Where the high-voltage lead leaves a static-eliminator bar, a flexible cover must keep dirt off its cable gland and pass a push on the lead to the bar's end face. Taking that face as zero and the lead's axis as centre, there is a 13 mm neck up to 4 mm, a hexagon 15 mm over its corners up to 7.5 mm, and a 14.5 mm cap from 9.5 to 22 mm, which tapers over its last 6 mm to 10.5 mm; then only the 6 mm lead. The face has a 15 mm bore, with a 3.2 mm wide keyway that reaches 8 mm in front of the axis and 9.5 mm behind it. A threaded air plug, 9.7 mm across and 8 mm long, sits in the face 13.5 mm above and 3 mm behind the axis, standing 2 mm proud. It must screw right out with the cover in place. The cover may reach 40 mm from the face. There is ozone, at 0 to 45 °C; 2,000 are needed a year.

Ozone cracks many rubbers under stretch, and this cover stays stretched for life, so it is EPDM. It is compression moulded and strips off its core.

The bore is 13.4 mm, so it stretches 8% over the gland's cap and grips while the glue sets. Towards the face it opens to 15.2 mm and clears the neck. The outside is 20 mm there, which leaves a rim on the bar's end face to take a push. The rim's outer edge is square, so it lies flat to the full 10 mm from the axis and covers the keyway. Rounded by 1 mm like the cover's other outer edges, it would lie flat only to 9 mm and leave the last 0.5 mm of the keyway open to dirt.

Between 18 and 23 mm from the face the cover steps down to 17.5 mm. It closes with a 3 mm wall round the lead and ends at 32 mm.

The air plug's thread comes within 9 mm of the lead's axis, and the cover's radius is 10 mm. A flute along the outside, 10 mm long and 0.4 mm larger in radius than the plug, lets it back right out. Where a corner of the gland's hexagon lies under the flute, the stretch pushes the rubber out by nearly 0.6 mm, so the plug may brush it by 0.2 mm on its way; the rubber gives. The flute leaves only about 1 mm of rubber at the mouth, the cover's weakest place.

The part in CadQuery (millimetres):

```python
"""Boot."""

import cadquery as cq

WALL = 2
EDGE_R = 0.4
AIR_AT = (3, 13.5)
PORT_D = 9.73
PLAY = 0.1
LEAD_D = 6
NECK_L = 4
BOOT_D, BOOT_TIP_D, BOOT_L, BOOT_STEP = 20, 17.5, 32, (18, 23)
BOOT_BORE, BOOT_MOUTH, BOOT_WALL = 13.4, 15.2, 3  # stretched 8% over the gland
PLUG_L = 8
FLUTE_L = PLUG_L + 2  # in the boot

inside = BOOT_L - BOOT_WALL
half = (
    cq.Sketch()
    .polygon([
        (0, BOOT_MOUTH / 2), (NECK_L, BOOT_MOUTH / 2), (NECK_L + BOOT_WALL, BOOT_BORE / 2),
        (BOOT_STEP[0], BOOT_BORE / 2), (inside, BOOT_TIP_D / 2 - BOOT_WALL), (inside, LEAD_D / 2),
        (BOOT_L, LEAD_D / 2), (BOOT_L, BOOT_TIP_D / 2), (BOOT_STEP[1], BOOT_TIP_D / 2),
        (BOOT_STEP[0], BOOT_D / 2), (0, BOOT_D / 2), (0, BOOT_MOUTH / 2),
    ])
    # the rim's edge on the bar's end face stays square, to cover the keyway
    .vertices(cq.selectors.BoxSelector((1, BOOT_MOUTH / 2 + PLAY, -1), (BOOT_L + 1, BOOT_D, 1)))
    .fillet(WALL / 2)
)
boot = cq.Workplane("XY").placeSketch(half).revolve(360, (0, 0, 0), (1, 0, 0))

# flute in which the air plug backs right out
flute = cq.Workplane("YZ").center(*AIR_AT).circle(PORT_D / 2 + EDGE_R).extrude(FLUTE_L)

result = boot.cut(flute)
```
